- Job: upper plate of a field robot's octagonal hub. It holds the tops of four vertical leg shafts and carries the electronics.
- Datum: hub centre, x and y square to the main sides.
- Shaft bushes, 39 mm outside: at (±170, ±170). Each takes up to 4.3 kN sideways.
- Eight square posts, 15.9 mm, with M8 threads: at (±80.3, ±270) and (±270, ±80.3).
- Four 10 mm stop pins, pressed in: at (±170, ±98).
- Four rubber buffers with M6 studs: at (±80, ±222).
- Sheet shell round the edge: octagon with 45° corners, 596.2 mm across inside and 182.4 mm along each of its four main sides. M4 screws come through it 40 mm either side of the middle of the four main sides.
- Thick harnesses must rise through the middle and from all four sides.
- Outdoors, dust and damp. Ten a year.

The plate has to hold four bush seats in position and leave room for cables. I laser-cut it from 9.53 mm 6061-T6, then bore the seats, because a laser edge is too rough and tapered for a press fit. At 4.3 kN a seat sees 4,300 / (39 x 9.03) = 12 MPa, so the thickness is set by the edge: it must take M4 threads for the shell, 10 mm deep, in its middle.

A cross-shaped window, 132 mm wide and reaching 250 mm out, passes the harnesses from every side. It leaves a 48 mm rim for the post screws. The outline is 0.4 mm inside the shell at the screwed sides and is relieved further at the corners. The bush seats have a 0.5 mm lead-in from below. Stop pin holes are reamed to 9.98 mm for the press fit; buffer holes are tapped M6 for the studs. Powder coat protects the plate. Bush seats, pin holes and threads are masked for it, because a coat of 0.06 to 0.1 mm would take 0.12 to 0.2 mm off each bore.

The model, in build123d:

```python
"""Deck."""

import math
from functools import cache
from build123d import *

SKIN = 1.9
PLATE = 9.53
PITCH = {3: 0.5, 4: 0.7, 5: 0.8, 6: 1, 8: 1.25, 10: 1.5, 12: 1.75, 16: 2}
CLEAR = {3: 3.4, 4: 4.5, 5: 5.5, 6: 6.6, 8: 9, 10: 11}
LEAD_IN = 0.5
HUB, HUB_FLAT = 300, 92  # half the octagon, half a flat
DECK_PLAY, DECK_RELIEF = 0.4, 2  # between deck and shell at the screws, and more at the corners, where the shell gives
DECK_WINDOW = 66
WINDOW_END = 250
STRUT = 15.875  # square posts between base plate and deck
STRUT_OFF, STRUT_OUT = HUB_FLAT - 2 * SKIN - STRUT / 2, 270
SHELL_SCREW = 40  # from the middle of each flat
BUFFER_AT = (80, 222)
SWING = 170
BUSH_SEAT = 39
STOP_R = 72
STOP_HOLE = 9.98
X, Y, Z = Vector(1, 0, 0), Vector(0, 1, 0), Vector(0, 0, 1)
ON_FOOT = (Align.CENTER, Align.CENTER, Align.MIN)
CUT = Mode.SUBTRACT
BOTH = (-1, 1)


def sin(angle):
    return math.sin(math.radians(angle))


def cos(angle):
    return math.cos(math.radians(angle))


def tan(angle):
    return math.tan(math.radians(angle))


def grid(width, height, x=0, y=0):
    """The corners of a rectangle about (x, y)."""
    return [(x + i * width / 2, y + j * height / 2) for i in BOTH for j in BOTH]


def quarters(points):
    """The points, repeated in all four quarters."""
    return [(x * cos(a) - y * sin(a), x * sin(a) + y * cos(a)) for a in (0, 90, 180, 270) for x, y in points]


def octagon(grow=0.0, relief=0):
    half, flat = HUB + grow, HUB_FLAT + grow * tan(22.5) - relief
    return quarters([(-flat, -half), (flat, -half)])


def rods(spots, along, d, length, mode=Mode.ADD):
    with Locations(*[Plane(spot, z_dir=along) for spot in spots]):
        Cylinder(d / 2, length, align=ON_FOOT, mode=mode)


def bores(spots, along, d, depth):
    rods(spots, along, d, depth, CUT)


def lead_in(spots, along, d, size=LEAD_IN):
    """A chamfer at the mouth of each bore."""
    with Locations(*[Plane(spot, z_dir=along) for spot in spots]):
        Cone(d / 2 + size, d / 2, size, align=ON_FOOT, mode=CUT)


def circles(spots, d):
    """Round holes in the open sketch."""
    with Locations(*spots):
        Circle(d / 2, mode=CUT)


def outline(points, plane=Plane.XY, radius=0):
    with BuildSketch(plane) as sketch:
        with BuildLine():
            Polyline(*points, close=True)
        make_face()
        if radius:
            fillet(sketch.vertices(), radius)
    return sketch.sketch


def half_section(*points):
    """A turned piece's half section, as (radius, z)."""
    return outline(points, Plane.XZ)


@cache
def tap_hole(d, depth):
    """A blind thread, its tap drill three pitches deeper, and the drill's point."""
    core, floor = (d - PITCH[d]) / 2, depth + 3 * PITCH[d]
    with BuildPart() as hole:
        revolve(half_section((0, 0), (d / 2, 0), (d / 2, depth), (core, depth), (core, floor), (0, floor + core / tan(59))), Axis.Z)
    return hole.part


def tapped(spots, along, d, depth):
    hole = tap_hole(d, depth)
    with Locations(*[Plane(spot, z_dir=along) for spot in spots]):
        add(hole, mode=CUT)


STRUTS = quarters([(s * STRUT_OFF, -STRUT_OUT) for s in BOTH])
SWING_AXES = grid(2 * SWING, 2 * SWING)


def frame_plate(corners, window):
    """The plate in plan: an octagon with a window, the four swing bush seats and the post holes."""
    with BuildSketch() as sketch:
        add(outline(corners, radius=5))
        add(outline(quarters([(-window, -WINDOW_END), (window, -WINDOW_END), (window, -window)]), radius=15), mode=CUT)
        circles(SWING_AXES, BUSH_SEAT)
        circles(STRUTS, CLEAR[8])
    return sketch.sketch


with BuildPart() as part:
    extrude(frame_plate(octagon(-SKIN - DECK_PLAY, DECK_RELIEF), DECK_WINDOW), PLATE)
    lead_in(SWING_AXES, Z, BUSH_SEAT)
    bores(grid(2 * SWING, 2 * (SWING - STOP_R)), Z, STOP_HOLE, PLATE)
    bores(grid(2 * BUFFER_AT[0], 2 * BUFFER_AT[1]), Z, 6, PLATE)
    for out in (X, Y, -X, -Y):
        tapped([out * (HUB - SKIN - DECK_PLAY) + Z.cross(out) * s * SHELL_SCREW + Z * PLATE / 2 for s in BOTH], -out, 4, 10)

result = part.part
```
